Each end of a lifting head has an upright column that must come off for transport and go back in exactly the same place. This part is the column's half of that joint. The column is a tube, 250 mm wide on the joint's side, with 20 mm corner radii, and guide rails stand out to 165 mm from its centreline on both flanks. The head offers a steel seat, 580 mm wide, 200 mm high and 30 mm thick, which will be drilled to suit. About 10 kN hangs on the joint. An off-centre lifting pull can also twist it in its own plane with up to 26 kN·m. Two go into each machine, 24 a year.

The twist governs, so the bolts should sit far from the centre. The plate is 580 x 200 mm, like the seat, and its ends reach well past the tube and rails on both sides. There the bolts can be reached from the column's side.

Each end has four holes for M24, at 195 and 255 mm from the middle and 60 mm above and below. Their mean distance from the centre is 233 mm. With a preload of about 158 kN and a friction of only 0.1 on painted faces, eight bolts hold 8 x 15.8 x 0.233 = 29 kN·m without slipping.

Bolts in 26 mm holes do not bring the column back to its place. Two 16 mm pin holes, 450 mm apart, do that.

I cut it from 25 mm S355 and weld it to the tube's face. At one bolt diameter, the plate stays flat under the preload.

The model, in CadQuery:

```python
"""Column flange."""

import cadquery as cq

BOTH = (1, -1)
CLEAR = {4: 4.5, 5: 5.5, 6: 6.6, 8: 9, 10: 11, 12: 13.5, 16: 17.5, 20: 22, 24: 26}  # ISO 273
FLANGE = (580, 200, 25)
FLANGE_BOLTS = [(a * y, b * 60) for a in BOTH for y in (195, 255) for b in BOTH]
DOWELS = [(225, 0), (-225, 0)]
DOWEL_D = 16


def panel(size, *holes):
    """Cut plate about z = 0; each set of holes is (diameter, points)."""
    part = cq.Workplane("XY").box(*size)
    for d, points in holes:
        part = part.faces(">Z").workplane(origin=(0, 0, 0)).pushPoints(points).hole(d)
    return part


result = panel(FLANGE, (CLEAR[24], FLANGE_BOLTS), (DOWEL_D, DOWELS))
```
